- Gives a tank's hold-down bolt a thread in a thin-walled cross bearer.
- The bearer is a tube 40 mm wide and 30 mm high with 2 mm walls. It may be holed to suit.
- A 3 mm deck lies on the bearer, with an 11 mm hole on the bolt's axis. The tank's 2 mm flange lies on the deck.
- The bolt is M8 × 16 and comes from above.
- Nobody can reach a nut from below once the machine is built.
- Load: the full tank weighs about 300 kg and hangs on eight bolts; at 3 g that is 1.1 kN each.
- The bearer is welded and coated before the tank is fitted.
- Needed: 1,200 a year.

A 2 mm wall holds less than two turns of an M8 thread, and a tightened bolt would pull it in. A solid plug through the whole tube solves both. It is sawn from 14 mm round S235 bar, 30 mm long, so its ends lie flush with the tube's faces. Welded in, it passes the load to both walls.

The diameter leaves 3 mm of steel round the thread. It is also wider than the deck's 11 mm hole, so the deck bears on solid metal round the bolt.

The bolt passes 5 mm of sheet and reaches 11 mm into the plug, 1.4 diameters. The thread is 16 mm deep, so the bolt cannot bottom. The 6.8 mm tapping hole goes right through, which lets chips and water out below.

The model, in build123d:

```python
"""Bearer insert."""

from build123d import *

BEARER_H = 30
SLEEVE = (14, 2)
TAP_DRILL, TAPPED_L = {8: 6.8, 10: 8.5}, {8: 16, 10: 20}
CUT = Mode.SUBTRACT
UP = (Align.CENTER, Align.CENTER, Align.MIN)
Z = Vector(0, 0, 1)


def boss(d, start, way, length, mode=Mode.ADD):
    """A round boss, or with CUT a bore."""
    add(Solid.make_cylinder(d / 2, length, Plane(start, z_dir=way)), mode=mode)


def tapped_from_top(d, length):
    """Cuts a thread two diameters deep, and its drilled hole right through, into the bar that is being built."""
    boss(TAP_DRILL[d], (0, 0, 0), Z, length, CUT)
    boss(d, (0, 0, length), -Z, TAPPED_L[d], CUT)


with BuildPart() as insert:
    Cylinder(SLEEVE[0] / 2, BEARER_H, align=UP)
    tapped_from_top(8, BEARER_H)

result = insert.part
```
